Pressing this button closes a circuit breaker by hand: it tilts a paddle that frees the closing latch. Depths are from the front of the plastic fascia, on the button's axis.

- Fascia: opening 37.6 x 32.6 mm in a 2.5 mm wall. Behind it a well of 41.5 x 36.5 mm, widening to 41.7 x 36.7 mm, ends at the steel cover, 12 mm deep.
- Cover: 8.2 mm hole on the axis. A return spring of 8.4 mm bore stands round it and is 10.5 mm long with the button out.
- Paddle: upright, its face 41 mm deep. Its pivot is 23 mm below the axis. The latch lets go after 5°, and the paddle must not be driven to its own stop at 18°. While the breaker is closed, or between its test and service positions, an interlock blocks the paddle after about 0.4 mm of push.
- The button must stay in the fascia and run without jamming when pressed at a corner.
- The opening button beside it is red; the two must not be confused.
- 220 V wiring is near, so it must not keep burning.
- We need 800 a year.

One moulding serves as push face, guide, stop and push rod. It is ABS of class V0, in green, so it can't be taken for the red opening button.

The face is 37 x 32 mm. Behind it a rim of 41 x 36 mm is too large for the opening, so it holds the button in. The same rim slides in the well with about 0.3 mm of play a side and keeps the button centred. It is only 3 mm deep, too shallow to keep it square: it measures 41.1 mm over its diagonal, in a well of 41.5 mm. Pressed at a corner, the button tips by about 3° until its face bears on the opening and its stem on the cover's hole, about 11 mm apart. The stem's tip has then gone only about 1.4 mm, and the latch has not let go. At a friction of 0.3 the two hold fast against any push more than 11 mm / (2 x 0.3) = 18 mm from the axis, and a corner is 24 mm from it. So the button as drawn can jam when pressed at a corner. The cover's hole must grow from 8.2 to 9.4 mm, and the return spring's bore from 8.4 to 10 mm, so that the spring still stands on the cover. The stem then stays clear of the hole, and the button tips by about 7° until that corner meets the cover. The stem's tip has then gone about 3 mm, and the latch has let go at little over 2 mm.

The rim ends 5.5 mm deep, so it meets the cover after 6.5 mm. The latch needs only 23 mm x tan 5° = 2 mm, and the paddle's stop would be reached at about 7 mm. The cover therefore takes a hard push, not the paddle, unless an interlock blocks the paddle: then the stem takes it. A thumb's 100 N at the edge of the face, levered against the fascia, puts about 200 N on the stem. That is 18 MPa on the 11 mm² near its tip, where ABS yields at about 40 MPa, and the stem buckles only above 300 N.

The stem reaches the paddle at 41 mm and has a rounded tip, which slides as the paddle tilts. It is a cross of two ribs, 1.8 mm thick at the root: a solid 8 mm stem would sink the 2.5 mm face. The ribs taper to leave the mould, and pass the cover's hole and the spring.

The part in build123d (millimetres):

```python
"""Close button, drawn on its axis from the fascia's front, with +y inward. The depths in COVER_Y, FASCIA_Y and CLOSE_SHAFT count from a plane 4 mm behind that front."""

import math
from build123d import *

def arm(centre, length, angle):
    return centre[0] + length * math.cos(math.radians(angle)), centre[1] + length * math.sin(math.radians(angle))


def heading(start, end):
    return math.degrees(math.atan2(end[1] - start[1], end[0] - start[0])) % 360


def swung(point, centre, angle):
    return arm(centre, math.dist(centre, point), heading(centre, point) + angle)


O = (0, 0)
RIGHT = (1, 0, 0)
BACK = (0, 1, 0)
UP = (0, 0, 1)
COVER_Y = 8
FASCIA_Y = -4
FASCIA_WALL = 2.5
BUTTON_W = 37
BUTTON_H = 32
BUTTON_TRAVEL = 6.5
BUTTON_FLANGE = (BUTTON_W + 4, BUTTON_H + 4)  # it runs in a well behind the fascia, which keeps the button centred
CLOSE_SHAFT = (45, 252)
PADDLE_T = 2
SHAFT_FLAT = 6


def corner(before, here, after):
    """Start, middle and end of the arc that rounds a corner (u, v, radius)."""
    a, b, c = (Vector(*p[:2]) for p in (before, here, after))
    back, on = (a - b).normalized(), (c - b).normalized()
    half = math.radians(back.get_angle(on)) / 2
    reach = here[2] / math.tan(half)
    return [b + back * reach, b + (back + on).normalized() * (here[2] / math.sin(half) - here[2]), b + on * reach]


def outline(*points):
    """A closed outline; a third number rounds that corner."""
    corners = [corner(points[k - 1], p, points[(k + 1) % len(points)]) if len(p) > 2 and p[2] else [Vector(*p[:2])] for k, p in enumerate(points)]
    with BuildSketch() as sketch:
        with BuildLine():
            for here, following in zip(corners, corners[1:] + corners[:1]):
                if len(here) == 3:
                    ThreePointArc(*here)
                if (following[0] - here[-1]).length > 1e-6:
                    Line(here[-1], following[0])
        make_face()
    return sketch.sketch


def rect(u0, u1, v0, v1, r=0):
    return outline((u0, v0, r), (u1, v0, r), (u1, v1, r), (u0, v1, r))


def window(centre, wide, high, r=0):
    return rect(centre[0] - wide / 2, centre[0] + wide / 2, centre[1] - high / 2, centre[1] + high / 2, r)


SKETCH_PLANES = {"X": (Plane.YZ, RIGHT), "Y": (Plane.XZ, BACK), "Z": (Plane.XY, UP)}
LATHE_PLANES = {"X": (Plane.YX, Axis.X), "Y": (Plane.XY, Axis.Y), "Z": (Plane.XZ, Axis.Z)}


def pad(axis, sketch, start, end, mode=Mode.ADD):
    plane, way = SKETCH_PLANES[axis]
    extrude(Pos(Vector(way) * min(start, end)) * (plane * sketch), abs(end - start), dir=way, mode=mode)


def taper(axis, first, start, last, end, mode=Mode.ADD):
    plane, way = SKETCH_PLANES[axis]
    loft([Pos(Vector(way) * level) * (plane * sketch) for sketch, level in ((first, start), (last, end))], ruled=True, mode=mode)


def spin(axis, sketch, mode=Mode.ADD, centre=(0, 0, 0)):
    """Revolves a section drawn in (radius, level)."""
    plane, line = LATHE_PLANES[axis]
    revolve(Pos(centre) * (plane * sketch), Axis(centre, line.direction), mode=mode)


def rib_cross(across, thick):
    quarter = [(across / 2, -thick / 2, 0), (across / 2, thick / 2, 0), (thick / 2, thick / 2, 0.6)]
    return outline(*((*swung(point[:2], O, 90 * k), point[2]) for k in range(4) for point in quarter))


shaft = CLOSE_SHAFT

tip, skirt = shaft[0] - SHAFT_FLAT - PADDLE_T - FASCIA_Y, COVER_Y - FASCIA_Y - BUTTON_TRAVEL
with BuildPart() as knob:
    pad("Y", window(O, BUTTON_W, BUTTON_H, 1), -1, FASCIA_WALL)
    pad("Y", window(O, *BUTTON_FLANGE, 2), FASCIA_WALL, skirt)
    taper("Y", window(O, BUTTON_W - 4.4, BUTTON_H - 4.4, 1), 1.5, window(O, BUTTON_W - 4, BUTTON_H - 4, 1), skirt, Mode.SUBTRACT)
    fillet([edge for face in knob.faces().filter_by(Axis.Y).sort_by(Axis.Y)[:2] for edge in face.edges()], 0.7)
    with BuildPart():  # the stem is a cross of two ribs
        taper("Y", rib_cross(9, 1.8), 1.5, rib_cross(9, 0.8), tip)
        spin("Y", outline((0, 1.5), (4, 1.5), (3.4, tip, 3), (0, tip)), Mode.INTERSECT)

result = knob.part
```
